In a diaphragm-operated relief valve this part joins the sealing disc to the diaphragm and slides 6 mm. Heights run from the disc's sealing face. The silicone disc is 28 mm across, 3 mm thick, with a 9.3 mm hole, and is held by a 4.8 × 13 mm tapping screw and washer; its far side is an open drain, so no leak path may pass the screw. Guide fingers leave a 32.3 mm bore round the part. A spring of 46 mm outside diameter and 3.5 mm wire pushes up with 90 N. The diaphragm lies at 29.8 mm, with a bead 2.4 mm wide and 2.9 mm high on a 32 mm circle, and its round-bottomed fold hangs up to 8.8 mm down inside a 76 mm bore. A piston with an M24 × 1.5 stud 10 mm long clamps it from above. Surrounding water reaches 12 bar and 75 °C; 5,000 a year.

A moulded PPS-GF40 part gives the tube, platen and disc pocket together; only the stud's thread is turned.

The tube is 32 mm at most, so it runs in the fingers with at least 0.15 mm of clearance a side. At its foot a pocket locates the disc, which stands 1 mm proud. The screw's hole is blind and ends 14 mm up, with 2.5 mm of material beyond it.

The platen is 62 mm across and 4 mm thick. Its skirt is 8 mm deep and surrounds the top of the spring. The fold's round bottom leaves the skirt at most 5.6 mm down, so the fold always rolls on a smooth wall. A groove 1.2 mm deep takes the lower part of the diaphragm's bead.

The top 2.5 mm of the threaded hole is plain, at 24.4 mm. It takes the run-out of the stud's thread, so the piston can screw right home and clamp the bead.

The part in FreeCAD (millimetres):

```python
"""Relief stem."""

import math

import FreeCAD as App
import Part
from FreeCAD import Vector

SQUEEZE = 0.4
RELIEF_X = 65
GROOVE_W = 3.175
LID_STOP = 6
DISC_T = 3
HUB_D = 9.6
SKIN = 3
RELIEF_DISC_X = 37
RELIEF_DISC_D = 28
STEM_TUBE = 32
PLATEN_D = 62
PLATEN_T = 4
SKIRT = 8
STUD_D = 24
STUD_PITCH = 1.5
STUD_L = 10
WEB = 1.2
BEAD_R = (16, 41.4)
BEAD_DEEP = 2.4
PISTON_X = RELIEF_X + LID_STOP - SKIN
PLATEN_X = PISTON_X - WEB


def outline(points):
    """A polygon; a third number rounds that corner."""
    corners = [Vector(p[0], 0, p[1]) for p in points]
    bends = []
    for i, (x, z, *radius) in enumerate(points):
        corner = corners[i]
        if not radius:
            bends.append([corner])
            continue
        to_last = (corners[i - 1] - corner).normalize()
        to_next = (corners[(i + 1) % len(corners)] - corner).normalize()
        half = to_last.getAngle(to_next) / 2
        setback = radius[0] / math.tan(half)
        middle = corner + (to_last + to_next).normalize() * (radius[0] / math.sin(half) - radius[0])
        bends.append([corner + to_last * setback, middle, corner + to_next * setback])
    edges = []
    for i, bend in enumerate(bends):
        edges.append(Part.LineSegment(bends[i - 1][-1], bend[0]).toShape())
        if len(bend) == 3:
            edges.append(Part.Arc(*bend).toShape())
    return Part.Face(Part.Wire(edges))


def spin(profile):
    """Revolves a profile of (radius, height) about the Z axis."""
    return outline(profile).revolve(Vector(0, 0, 0), Vector(0, 0, 1), 360)


def band(inner, outer, start, end):
    return [(inner, start), (outer, start), (outer, end), (inner, end)]


def bead_groove(radius, start, end):
    return band(radius - GROOVE_W / 2, radius + GROOVE_W / 2, start, end)


STEM_L, STUD_CORE = PLATEN_X - RELIEF_DISC_X, STUD_D - 1.1 * STUD_PITCH
SCREW_BOSS_Z = 16.5  # the stem is gated on this boss's end, inside its hollow
STUD_MOUTH_Z = STEM_L - 2.5  # a plain mouth takes the run-out of the stud's thread
STUD_HOLE = [(STUD_D / 2 + 0.2, STEM_L), (STUD_D / 2 + 0.2, STUD_MOUTH_Z), (STUD_D / 2, STUD_MOUTH_Z), (STUD_D / 2, STEM_L - STUD_L - 1),
             (STUD_CORE / 2, STEM_L - STUD_L - 1), (STUD_CORE / 2, STEM_L - STUD_L - 3)]


def relief_stem_moulding():
    """From the disc's face to the diaphragm, whose fold rolls on the skirt. The screw's hole is blind, so nothing leads to the drain."""
    r, rim, under, floor = STEM_TUBE / 2, PLATEN_D / 2, STEM_L - PLATEN_T, DISC_T + SKIN + 0.5
    stem = spin([(0, 14), (1.85, 14), (2, SQUEEZE), (HUB_D / 2, SQUEEZE), (HUB_D / 2, DISC_T), (RELIEF_DISC_D / 2, DISC_T), (RELIEF_DISC_D / 2, 1), (r - 1.3, 1), (r - 0.25, 3), (r, under, 2),
                 (rim - SKIN, under, 1), (rim - SKIN + 0.3, STEM_L - SKIRT), (rim - 0.2, STEM_L - SKIRT, 1), (rim, STEM_L - 1), (rim, STEM_L, 0.8),
                 (STUD_CORE / 2 - 0.2, STEM_L), (STUD_CORE / 2 - 0.45, floor, 1), (HUB_D / 2 + 0.1, floor, 1), (HUB_D / 2 - 0.1, SCREW_BOSS_Z, 1), (0, SCREW_BOSS_Z)])
    return stem.cut(spin(bead_groove(BEAD_R[0], PISTON_X - BEAD_DEEP - RELIEF_DISC_X, STEM_L)))


result = relief_stem_moulding().cut(spin([(9, STEM_L), *STUD_HOLE, (9, STUD_HOLE[-1][1])]))
Part.show(result)
```
